Job: close one end of a round underwater electronics housing, carry a circuit board inside it and hold the housing on its mount. One design has to serve both ends, so 24 a year.

From the housing's axis:
- Tube: outside 78, bore 66, with four M3 threads, 9 deep, at 45 degrees on a radius of 35.8.
- Mounting plate: flat, 35 below the axis, and cut away under the tube, which reaches 39 down; two M4 screws come up through it, 8 either side of centre, in a line 6 outside the tube's end.
- Board: 54 x 34, on M2.5 spacers at ±23.5 and ±13.5, parallel to the tube's end.
- Up to two bulkhead sockets, 7/16-20 UNF, whose plugs have 17 mm sleeves turned by hand.

Sea water to 150 m outside, air inside.

Seal, sockets, board and foot all meet in this one disc, so I turn it from 6061 bar and finish ports and foot on the mill.

The flange is 78 across and 12 thick, and a spigot 8.5 long enters the tube. Its groove leaves 1.58 mm for the 2 mm cord, a squeeze of 21%. At 150 m the water pushes with 1.5 x π x 33² = 5.1 kN, but it seats the flange on the tube, so four M3 screws are enough.

One side of the flange is milled flat at 35 from the axis. That is the foot, with two M4 threads in the middle of its thickness.

The two ports stand 22 apart, which leaves 5 mm between the plugs' sleeves for fingers. Both go through flange and spigot. Where only one lead is needed, a plug closes the other port, and that is simpler than stocking two kinds of cap. The spigot's end face has the board's four M2.5 threads.

The part in FreeCAD (millimetres):

```python
"""Canister cap."""

from math import cos, radians, sin, tan

import FreeCAD as App
import Part
from FreeCAD import Vector

Y = Vector(0, 1, 0)
Z = Vector(0, 0, 1)
PITCH = {2: 0.4, 2.5: 0.45, 3: 0.5, 4: 0.7, 5: 0.8, 6: 1, 8: 1.25, 11.11: 1.27, 24: 1.5}
CLEARANCE = {2: 2.4, 2.5: 2.9, 3: 3.4, 4: 4.5, 5: 5.5, 6: 6.6}
PORT = 11.11  # 7/16-20 UNF port of a wet-mate bulkhead socket
PLAY = 0.05
CARD_HOLES = [(x, y) for x in (-23.5, 23.5) for y in (-13.5, 13.5)]
CAN_D = 78
CAN_BORE = 66
CAN_CAP_T = 12
CAN_FLAT = 35
CAN_SCREW_R = 35.8
CAN_FOOT = 8
CAN_PORTS = [(0, 20), (0, -2)]


def polar(r, count, start=0):
    """Points evenly spaced on a circle."""
    return [(r * cos(radians(start + 360 * k / count)), r * sin(radians(start + 360 * k / count))) for k in range(count)]


def at_z(z, points):
    return [Vector(x, y, z) for x, y in points]


def turned(*corners):
    """A body of revolution about z, from corners (radius, z)."""
    points = [Vector(r, 0, z) for r, z in corners]
    face = Part.Face(Part.makePolygon(points + points[:1]))
    return face.revolve(Vector(0, 0, 0), Z, 360)


def drilled(d, points, way, depth):
    """Plain round holes from these points into the piece."""
    return [Part.makeCylinder(d / 2, depth, p, way) for p in points]


def tapped(m, points, way, depth):
    """Blind tapped holes, each with its core hole and drill point."""
    r = m / 2
    core = r - PITCH[m] / 2
    end = depth + 1.6 * PITCH[m]
    room = turned((0, 0), (r, 0), (r, depth), (core, depth), (core, end), (0, end + core * tan(radians(20))))
    holes = []
    for p in points:
        body = room.copy()
        body.Placement = App.Placement(p, App.Rotation(Z, way))
        holes.append(body)
    return holes


def radial_groove(r, z):
    """The corners of a groove for a 2 mm cord in a spigot, from z upward."""
    return [(r, z), (r - 1.55, z), (r - 1.55, z + 2.65), (r, z + 2.65)]


def make_canister_cap():
    """z runs into the tube; it stands on its flat."""
    r = CAN_D / 2
    spigot = (CAN_BORE - PLAY) / 2
    cap = turned(
        (0, -CAN_CAP_T),
        (r - 0.3, -CAN_CAP_T),
        (r, -CAN_CAP_T + 0.3),
        (r, -0.3),
        (r - 0.3, 0),
        (spigot, 0),
        *radial_groove(spigot, 3),
        (spigot, 8.5 - 0.8),
        (spigot - 0.8, 8.5),
        (0, 8.5),
    )
    cap = cap.cut(Part.makeBox(50, 6, CAN_CAP_T, Vector(-25, -CAN_FLAT - 6, -CAN_CAP_T)))
    holes = drilled(CLEARANCE[3], at_z(-CAN_CAP_T, polar(CAN_SCREW_R, 4, 45)), Z, CAN_CAP_T)
    holes += tapped(4, [Vector(s * CAN_FOOT, -CAN_FLAT, -CAN_CAP_T / 2) for s in (-1, 1)], Y, 10)
    holes += drilled(PORT, at_z(-CAN_CAP_T, CAN_PORTS), Z, CAN_CAP_T + 8.5)
    holes += tapped(2.5, at_z(8.5, CARD_HOLES), Vector(0, 0, -1), 6)
    return cap.cut(holes)


result = make_canister_cap()
Part.show(result)
```
